Four of these join a rack cable manager's cover to its body, 80,000 a year, as both snap catch and hinge. Measured from the hinge axis, each grips the ends of two 6 mm plastic bars in line, 4.95 mm apart, with flats 2.2 mm from the axis on the inner side and 2.4 mm on the outer; the cover is 1.5 mm aluminium, coated, its rear face 9 mm in front, with a notch 23.1 mm wide whose floor is 2.6 mm outward and an 8 × 3.6 mm window starting 8.3 mm inward. Two clips together must let go at a pull of 10 to 35 N while the other two turn on their bars, brake the cover against 65 N mm and, when someone leans on it fully open, hold about 115 N each; the cover must not slide sideways or rattle.

One clip must be stiff to hold 115 N and soft to snap, so its two jaws differ. The outer is a claw, 2.2 mm thick and 3 mm at its root, with a slanted face that takes the pull squarely. The inner is a 1.5 mm spring with a 45° catch. Acetal gives it spring and low friction.

On the flats the spring is bent only 0.1 mm, which stops rattle without creep. When the cover turns, it rides onto the full round, bends 0.9 mm and brakes.

Pad and bridge, 3.5 mm thick, wrap the cover's edge; the slot's floor is round because the push bends it open. A ridge nips the coated sheet, and a 0.8 mm barb locks in the window. A pointed key, 4.4 mm wide, enters the gap between the bars and stops sideways movement.

The section is moulded along the hinge axis, with 0.5° of draft from the middle; a slide forms the pad's face.

The part in FreeCAD (millimetres):

```python
"""Hinge clip. The bars' axis is z; x runs to the rear, y toward the cover's edge. One half is built, then mirrored."""

import FreeCAD as App
import Part
from FreeCAD import Vector
from math import copysign, cos, radians, sqrt, tan

COAT_PLAY = 0.2
BAR_D = 6
BAR_REACH = 89.5
INNER_FLAT = 0.8
COVER_REACH = 98.5
COVER_T = 1.5
CLIP_W, CLIP_R, CLIP_TOP, CLIP_DRAFT = 22.5, 1.2, 7, 0.5
CLIP_T, CLAW_ROOT, SLOT_R = 3.5, 3, 0.9
PAD_H, PAD_R = 19.5, 2.5  # the pad lies before the cover, the leg behind it
LEG_T, LEG_H, LEG_GAP, ROOT_R = 2.4, 9.5, 0.5, 0.6
RIDGE_GAP, RIDGE_DROP = 0.05, 1
LIP_ANGLE, LIP_T, LIP_L = 30, 1.5, 6.5
CLAW_T, CLAW_ROOM, CLAW_ANGLE, NOSE_R = 2.2, 0.3, 33, 0.6
REST_T, REST_DROP = 1.8, 1  # a rib of the claw, which the bars rest on
JAW_T, JAW_SLANT, JAW_RADII = 1.5, 50, (1.9, 1.5, 0.8, 0.9)
TREAD, CATCH_H, CATCH_ANGLE, JAW_LIP = (-1.5, 2.3), 1, 45, 2.8
NIP = 0.1  # claw, rest and spring jaw are each drawn so far into the bars' section
KEY_T, KEY_W, KEY_TIP, KEY_POINT = 1.4, 4.4, 4.5, 0.8
BARB_W, BARB_L, BARB_BITE, BARB_DROP = 6, 3, 0.8, 8.5  # locks in the cover's window


def slope(degrees):
    return tan(radians(degrees))


COVER_FACE = BAR_REACH - COVER_REACH  # the clip's slot: the cover's rear, the rear wall, the front wall and the floor
LEG_FACE, PAD_FACE = COVER_FACE + LEG_GAP, COVER_FACE - COVER_T
SLOT_FLOOR = CLIP_TOP - CLIP_T
SEAT_R = BAR_D / 2 - NIP


def shift(before, corner, after, radius, d1, d2):
    """A corner and its radius, once the sides before and after it have moved d1 and d2 to their left."""
    u, v = (corner - before).normalize(), (after - corner).normalize()
    turn = u.cross(v).z
    return corner + (v * d1 - u * d2) * (1 / turn), radius and radius - copysign(1, turn) * d2


def outline(corners, z):
    """The wire round the corners (x, y, radius) at height z. All sides but the first have draft."""
    inset = z * slope(CLIP_DRAFT)
    points = [Vector(x, y, z) for x, y, _ in corners]
    insets = [0] + [inset] * (len(points) - 1)
    after = points[1:] + points[:1]
    moved = [shift(points[i - 1], points[i], after[i], corners[i][2], insets[i - 1], insets[i])
             for i in range(len(points))]

    arcs = []
    for i, (corner, radius) in enumerate(moved):
        u = (corner - moved[i - 1][0]).normalize()
        v = (moved[(i + 1) % len(moved)][0] - corner).normalize()
        half = u.getAngle(v) / 2
        start, end = corner - u * (radius * tan(half)), corner + v * (radius * tan(half))
        middle = corner + (v - u).normalize() * (radius / cos(half) - radius)
        if arcs and (start - arcs[-1][2]).Length < 1e-6:  # two quarters make one round end
            start, middle = arcs.pop()[0], start
        arcs.append((start, middle, end))

    edges = []
    for (start, middle, end), following in zip(arcs, arcs[1:] + arcs[:1]):
        if (end - start).Length > 1e-6:
            edges.append(Part.Arc(start, middle, end).toShape())
        edges.append(Part.LineSegment(end, following[0]).toShape())
    return Part.Wire(edges)


def claw():
    """The outer jaw's corners: an arm with a rest, a slanted face on the bar, a round nose and a flared lip."""
    under = BAR_D / 2 + CLAW_ROOM
    way, lip = Vector(1, -slope(CLAW_ANGLE), 0).normalize(), Vector(1, slope(LIP_ANGLE), 0).normalize()
    touch = Vector(-way.y, way.x, 0) * SEAT_R
    nose = touch + way * (NOSE_R * slope((CLAW_ANGLE + LIP_ANGLE) / 2))
    tip = nose + lip * LIP_L
    crest = tip + Vector(-lip.y, lip.x, 0) * LIP_T
    seat_end = touch + way * ((under - touch.y) / way.y)
    lip_root = crest + lip * ((under + CLAW_T - crest.y) / lip.y)
    rest, bevel, root = -SEAT_R - REST_T, SEAT_R * sqrt(2), under + CLAW_T - CLAW_ROOT
    return [(back, root, ROOT_R), (rest, root, NOSE_R), (rest, -REST_DROP, NOSE_R), (-SEAT_R, -REST_DROP, 0),  # rest
            (-SEAT_R, bevel - SEAT_R, 0), (under - bevel, under, 0), (seat_end.x, seat_end.y, 0),  # seat
            (nose.x, nose.y, NOSE_R), (tip.x, tip.y, NOSE_R), (crest.x, crest.y, NOSE_R),
            (lip_root.x, lip_root.y, NOSE_R), (back, under + CLAW_T, ROOT_R)]  # lip and back


def spring_jaw():
    """The inner jaw's corners, as moulded: out along its underside, round the lip's end and back."""
    half = JAW_T / 2
    x, y = LEG_FACE + half, INNER_FLAT - SEAT_R - half
    heel = (x, y - (TREAD[0] - x) * slope(JAW_SLANT))
    catch = (TREAD[1] + CATCH_H / slope(CATCH_ANGLE), y + CATCH_H)
    lip = (catch[0] + JAW_LIP, catch[1] - JAW_LIP * slope(LIP_ANGLE))
    line = [Vector(*p, 0) for p in ((x, 0), heel, (TREAD[0], y), (TREAD[1], y), catch, lip)]
    sides = []
    for d in (-half, half):
        side = [shift(*corner, d, d) for corner in zip(line, line[1:], line[2:], JAW_RADII)]
        sides.append([(p.x, p.y, radius) for p, radius in side])
    way = (line[-1] - line[-2]).normalize() * half
    across = Vector(-way.y, way.x, 0)
    end = [(p.x, p.y, half) for p in (line[-1] + way - across, line[-1] + way + across)]
    return sides[0] + end + sides[1][::-1]


front, back, foot = PAD_FACE - CLIP_T, LEG_FACE + LEG_T, CLIP_TOP - LEG_H

# Pad, bridge and leg, round the cover's edge
profile = [
    (front, CLIP_TOP, 0), (front, CLIP_TOP - PAD_H, 0), (PAD_FACE, CLIP_TOP - PAD_H, 0),
    (PAD_FACE, SLOT_FLOOR, SLOT_R), (LEG_FACE, SLOT_FLOOR, SLOT_R),
    (COVER_FACE + RIDGE_GAP, -RIDGE_DROP, SLOT_R), (LEG_FACE, foot, 0),
    *spring_jaw(),
    (LEG_FACE + JAW_T, foot + JAW_T, ROOT_R), (back, foot + LEG_T, ROOT_R),
    *claw(),
    (back, CLIP_TOP, ROOT_R),
]
clip = Part.makeLoft([outline(profile, 0), outline(profile, CLIP_W / 2)], True, True)
side_edges = [e for e in clip.Edges if e.CenterOfMass.z > CLIP_W / 2 - 0.001]
clip = clip.makeFillet(PAD_R, [min(side_edges, key=lambda e: e.CenterOfMass.y)])
front_face = min(clip.Faces, key=lambda f: f.CenterOfMass.x)
clip = clip.makeFillet(CLIP_R, [e for e in front_face.Edges if e.CenterOfMass.z > 0.001])

root = -SEAT_R - REST_T / 2
points = [(root, 0), (KEY_TIP, 0), (KEY_TIP, KEY_POINT / 2), (0, KEY_W / 2), (root, KEY_W / 2), (root, 0)]
key = Part.Face(Part.makePolygon([Vector(x, 0, z) for x, z in points])).extrude(Vector(0, KEY_T, 0))

# barb, with its ramp toward the pad's end
root, tip = -COAT_PLAY, BARB_BITE
points = [(root, 0), (root, -BARB_L), (tip, -BARB_BITE), (tip, 0), (root, 0)]
barb = Part.Face(Part.makePolygon([Vector(PAD_FACE + x, y - BARB_DROP, 0) for x, y in points]))
barb = barb.extrude(Vector(0, 0, BARB_W / 2))

half_clip = clip.fuse(key).fuse(barb).removeSplitter()
result = half_clip.fuse(half_clip.mirror(Vector(0, 0, 0), Vector(0, 0, 1))).removeSplitter()
Part.show(result)
```
